- The palm of an underwater gripper: it is also the cylinder that closes the fingers.
- z runs from the wrist's flange toward the fingers, which swing in x.
- Wrist flange: 70 mm wide, spigot 28 × 2, M6 threads at x ±24, y ±9. Oil comes at the centre and at y 22, through 3 mm holes with face seals.
- Piston: 28 mm, with a 16 mm rod and 13.5 mm stroke; 60 bar. It closes the fingers by pulling.
- Fingers: three, 8 mm thick, 32.6 mm across the stack, on 8 mm pins at x ±21, z 68.
- A 6 mm cross pin, 32 mm long, joins rod and fingers at z 62.5 with the jaw shut.
- Grip: up to 1340 N outward at each pivot, with 1245 N along z. Payload 25 kg.
- Sea water and sand.
- 6 a year.

Cylinder and finger fork share one axis, so I make them from one 70 mm bar of 6061-T6, 80 mm long. Turning gives the 28 mm bore, 30 mm deep, and the rod's bore with its grooves for seal and wiper. Milling then opens the fork.

On the rod side 60 bar acts on 415 mm², which pulls 2.49 kN. Oil gets there by a 3 mm hole at y 22 and a cross hole, plugged outside.

A wiper keeps sand out of the cylinder: with a seal alone, each closing stroke would pull 13.5 mm of gritty rod into it. The seal groove lies near the piston, at z 32.3 to 35, which leaves 9 mm to the fork's floor. There a groove 24 mm across, at z 37 to 42, takes a snap-in wiper 16 × 24 × 5 of hydrolysis-resistant polyurethane; its limits follow the wiper maker's sheet. With its lip the wiper is 6.5 mm high, so it ends at z 43.5, 0.5 mm inside the fork's floor. Grease fills the space behind it, so that no air is left there for the sea to press on.

The two grooves leave the rod 3.8 mm of bore to run in. 25 kg held sideways, 80 mm ahead of the pivots, loads that with some 470 N, or 8 MPa, when the jaw is shut. Near full opening the piston is only 13.5 mm behind the middle of that bore, and the load grows to some 1280 N, or 21 MPa. 6061-T6 bears that, but may wear, so the bore is to be checked whenever the seal is changed.

The fork is 33.2 mm wide, 0.6 mm more than the fingers. Flats 52 mm apart leave cheeks of 9.4 mm. The round flank cuts the pivot holes open in the last 1.5 mm, so about 7.9 mm of each cheek holds the pin: 1830 N over both gives 14 MPa.

Set screws from the front hold the pivots. The cross pin goes in through an 8 mm hole and is punched out through a 3 mm one. Four M6 heads sink into the fork's floor, clear of the fingers.

The model, in CadQuery:

```python
"""Jaw body. z runs toward the fingers, which swing in x."""

import cadquery as cq

CLEAR = {3: 3.4, 4: 4.5, 5: 5.5, 6: 6.6, 8: 9, 10: 11, 12: 13.5, 16: 17.5}
HAND_D, HAND_L, HAND_BORE, HAND_DEPTH, FORK_Z, FORK_W, HAND_FLATS, HAND_SCREWS = 70, 80, 28, 30, 44, 33.2, 52, [(x, y) for x in (-24, 24) for y in (-9, 9)]
OIL_WAY_D = 3
OIL_WAY_Y = 22
FINGER_PIVOT = (21, 68)
JAW_PIN_Z = 62.5
JAW_ROD = 16

WIPER_D, WIPER_MOUTH, WIPER_Z = 24, 21.5, (37, 42)  # for a snap-in rod wiper 16 x 24 x 5, whose lip ends inside the fork's floor
# The half section, as diameters and their places along z
HAND = [(HAND_BORE, 1), (HAND_BORE + 2, 0), (HAND_D - 2, 0), (HAND_D, 1), (HAND_D, HAND_L - 2), (HAND_D - 4, HAND_L),
        (WIPER_MOUTH, HAND_L), (WIPER_MOUTH, WIPER_Z[1]), (WIPER_D, WIPER_Z[1]), (WIPER_D, WIPER_Z[0]), (JAW_ROD, WIPER_Z[0]),
        (JAW_ROD, 35), (19.2, 35), (19.2, 32.3), (JAW_ROD, 32.3), (JAW_ROD, HAND_DEPTH + 0.5), (JAW_ROD + 1, HAND_DEPTH), (HAND_BORE, HAND_DEPTH)]
PIVOT_SCREW_Y = (FORK_W + HAND_FLATS) / 4

body = (
    cq.Workplane("XZ")
    .polyline([(d / 2, z) for d, z in HAND])
    .close()
    .revolve(360, (0, 0, 0), (0, 1, 0))
)

# Fork slot and outer flats
body = body.cut(
    cq.Workplane("XY", origin=(0, 0, FORK_Z))
    .box(2 * HAND_D, FORK_W, HAND_L, centered=(True, True, False))
)
body = body.cut(
    cq.Workplane("XY", origin=(0, 0, FORK_Z + 8))
    .pushPoints([(0, HAND_FLATS / 2 + 10), (0, -HAND_FLATS / 2 - 10)])
    .rect(2 * HAND_D, 20)
    .extrude(HAND_L)
)

# Mounting screws, sunk into the fork's floor
body = body.cut(cq.Workplane("XY").pushPoints(HAND_SCREWS).circle(CLEAR[6] / 2).extrude(FORK_Z))
body = body.cut(cq.Workplane("XY", origin=(0, 0, FORK_Z)).pushPoints(HAND_SCREWS).circle(11 / 2).extrude(-8))

# Finger pivots and the screws that hold them
body = body.cut(
    cq.Workplane("XZ", origin=(0, HAND_FLATS / 2, 0))
    .pushPoints([(-FINGER_PIVOT[0], FINGER_PIVOT[1]), FINGER_PIVOT])
    .circle(8 / 2)
    .extrude(HAND_FLATS)
)
body = body.cut(
    cq.Workplane("XY", origin=(0, 0, HAND_L))
    .pushPoints([(-FINGER_PIVOT[0], PIVOT_SCREW_Y), (FINGER_PIVOT[0], PIVOT_SCREW_Y)])
    .circle(4 / 2)
    .extrude(FINGER_PIVOT[1] - HAND_L)
)

jaw_pin = cq.Workplane("XZ", origin=(0, 0, JAW_PIN_Z))
body = body.cut(jaw_pin.circle(8 / 2).extrude(-HAND_FLATS / 2))  # the cross pin goes in here, behind a plug
body = body.cut(
    cq.Workplane("XZ", origin=(0, 0, JAW_PIN_Z)).circle(3 / 2).extrude(HAND_FLATS / 2)
)  # and is punched out from here

# oil to the rod side, through a plugged cross hole
body = body.cut(cq.Workplane("XY", origin=(0, OIL_WAY_Y, 0)).circle(OIL_WAY_D / 2).extrude(HAND_DEPTH - 1))
body = body.cut(cq.Workplane("XZ", origin=(0, 12, HAND_DEPTH - 3)).circle(4.2 / 2).extrude(-HAND_D / 2))
body = body.cut(cq.Workplane("XZ", origin=(0, HAND_D / 2 - 8, HAND_DEPTH - 3)).circle(5 / 2).extrude(-10))

result = body
```
